- An upright between the open middle bay of a TV cabinet and a bay with a door. There are two, mirrored, in each cabinet: 4,000 a year.
- Datum: the cabinet's front, and mid-height.
- It stands between top and bottom, 365 mm apart. Both have 6 mm holes, 12 deep, at 50, 210 and 338 from the front. All dowels are 6 x 30.
- The back's front face is at 388. Two 4 mm screws come through it at heights ±110 and reach up to 26 mm in. The upper one also holds an anti-tip strap, which may pull 200 N when a child hangs on an open door.
- Open side: a fixed shelf meets it at mid-height, its end bored 6 mm, 20 deep, at 50, 210 and 338.
- Door side: shelf pins 5 mm across and 7 long, at 72 and 352, at heights −32, 0 and 32.
- The television puts 250 N straight down on it.
- The front edge takes 1 mm edging and shows, as does the open side.

Holes enter from both faces at mid-height: 12 mm for the shelf's dowels and 8 mm for the pins. Together that is more than the 15 mm board, so they must not meet. At the rear the dowel is at 338 and the pin at 352, which leaves 8.5 mm of board between them; at the front there is 16.5 mm.

The load hardly matters: 250 N on 15 x 387 mm is 0.04 MPa. The thickness comes from the holes, since the edge dowels take 6 mm of the 15 and leave 4.5 mm each side.

Beech-veneered MDF suits a panel seen from the open bay. It is drilled from both faces, trimmed to 365 x 387 mm and bored in both ends and the rear edge. The rear pilots are 2.8 mm across and 28 deep, so the screws don't bottom or split the edge. Under the strap and its washer the upper screw still grips 24 mm; at some 20 N per mm in the edge of MDF it holds about 480 N, against the strap's 200 N. The pattern is symmetrical about mid-height, so the same piece turns over to serve left and right.

CAD program (CadQuery, mm):

```python
"""Divider, lying on its open side: x is height from mid-height, y runs back from the cabinet's front."""

import cadquery as cq

BOTH = (-1, 1)
CASE_H = 395
BOARD = 15  # MDF, bought with 0.5 beech veneer on both faces
INNER_H = CASE_H - 2 * BOARD
LIPPING = 1
BACK_Y = 388
BACK_SCREW_Z = 110
BACK_PILOT_DEPTH = 28
DOWEL_D = 6
DOWEL_YS = (50, 210, 338)
DOWEL_FACE_DEPTH = 12
DOWEL_EDGE_DEPTH = 20
SYSTEM_PITCH = 32
PIN_D, PIN_DEPTH, PIN_YS = 5, 8, (72, 352)
PILOT_D = 2.8
SHELF_DOWELS = [(0, y) for y in DOWEL_YS]
PIN_HOLES = [(step * SYSTEM_PITCH, y) for y in PIN_YS for step in (-1, 0, 1)]
BACK_PILOTS = [(end * BACK_SCREW_Z, BOARD / 2) for end in BOTH]


def inner_panel(length):
    """A panel that reaches from the lipping to the back, dowelled at both ends."""
    panel = (
        cq.Workplane("XY")
        .box(length, BACK_Y - LIPPING, BOARD, centered=(True, False, False))
        .translate((0, LIPPING, 0))
    )
    for side in BOTH:
        dowels = (
            cq.Workplane("YZ", origin=(side * length / 2, 0, 0))
            .pushPoints([(y, BOARD / 2) for y in DOWEL_YS])
            .circle(DOWEL_D / 2)
            .extrude(-side * DOWEL_EDGE_DEPTH)
        )
        panel = panel.cut(dowels)
    return panel


shelf_dowels = (
    cq.Workplane("XY")
    .pushPoints(SHELF_DOWELS)
    .circle(DOWEL_D / 2)
    .extrude(DOWEL_FACE_DEPTH)
)
pin_holes = (
    cq.Workplane("XY", origin=(0, 0, BOARD))
    .pushPoints(PIN_HOLES)
    .circle(PIN_D / 2)
    .extrude(-PIN_DEPTH)
)
back_pilots = (
    cq.Workplane("XZ", origin=(0, BACK_Y, 0))
    .pushPoints(BACK_PILOTS)
    .circle(PILOT_D / 2)
    .extrude(BACK_PILOT_DEPTH)
)

divider = inner_panel(INNER_H).cut(shelf_dowels).cut(pin_holes).cut(back_pilots)

result = divider
```
